This upright plate crosses the welded steel frame of a 400 kg carrier robot behind its wheels, and ties both sides together.

Take x from the centreline and z from the ground. The floor plate's top is at z 32.8 and the decks' underside at z 100; floor and decks are 4.76 and 7.94 mm thick. Outer webs stand at x ±307 and inner webs at ±188 to ±196.

Three things pass over you. At x ±220.4 a suspension arm goes through, with a 25 mm wide top; its lowest edge comes down to z 64.6. In the middle hangs a gear reducer, 60 mm wide, whose underside comes down to z 82.4.

Each outer web may push up with 1 kN, which you carry inward to the inner web. The frame is used indoors. Make 300 a year.

One plate right across keeps the two sides in line, so I cut it whole, 614 mm long and 67.2 mm high, and open it only from the top.

The arm notches are 33 mm wide, 4 mm clear on each side of the arm's top, and go down to z 60, which leaves 4.6 mm below it. The reducer's notch is 72 mm wide and stops at z 79, 3.4 mm below the reducer. All their corners have a 5 mm radius.

An arm notch leaves 27.2 mm of height, the weakest place. There 1 kN acts at about 106 mm. In 7.94 mm plate that gives 108 MPa, with no help counted from floor or deck, against a yield of 235.

It is laser-cut S235. Six 24 mm tabs above and below drop into slots and locate it for welding; they end 0.5 mm short of the outer faces. Powder coating follows welding.

CAD program (OpenSCAD, mm):

```openscad
// Rear web, drawn lying flat: x runs from the centreline, y is the height above the ground, and z is the thickness.

$fn = 96;

STRIP_FACE = 326;
FLOOR_T = 4.76;
FRAME_T = 6.35;
DECK_T = 7.94;
FLOOR_Z = 28;
DECK_Z = 100;
ROCKER_NOTCH = [33, 60, 5];  // width, bottom, radius
TURN_NOTCH = [72, 79, 5];
TAB = 24;
ROCKER_X = 214;
ROCKER_T = 12.7;
FLOOR_TOP = FLOOR_Z + FLOOR_T;
DECK_TOP = DECK_Z + DECK_T;
OUTER_X = STRIP_FACE - 3 * FRAME_T;
REAR_TABS = [-288, -160, -70, 70, 160, 288];
ROCKER_MIDDLE = ROCKER_X + ROCKER_T / 2;

module notch(size) {
    width = size[0];
    bottom = size[1];
    radius = size[2];
    translate([-width / 2 + radius, bottom + radius])
        offset(r = radius)
            square([width - 2 * radius, DECK_Z - 2 * radius]);
}

module web_outline() {
    difference() {
        union() {
            translate([-OUTER_X, FLOOR_TOP])
                square([2 * OUTER_X, DECK_Z - FLOOR_TOP]);
            for (u = REAR_TABS)
                translate([u - TAB / 2, FLOOR_Z + 0.5])
                    square([TAB, DECK_TOP - FLOOR_Z - 1]);
        }
        for (u = [-ROCKER_MIDDLE, ROCKER_MIDDLE])
            translate([u, 0])
                notch(ROCKER_NOTCH);
        notch(TURN_NOTCH);
    }
}

linear_extrude(height = DECK_T)
    web_outline();
```
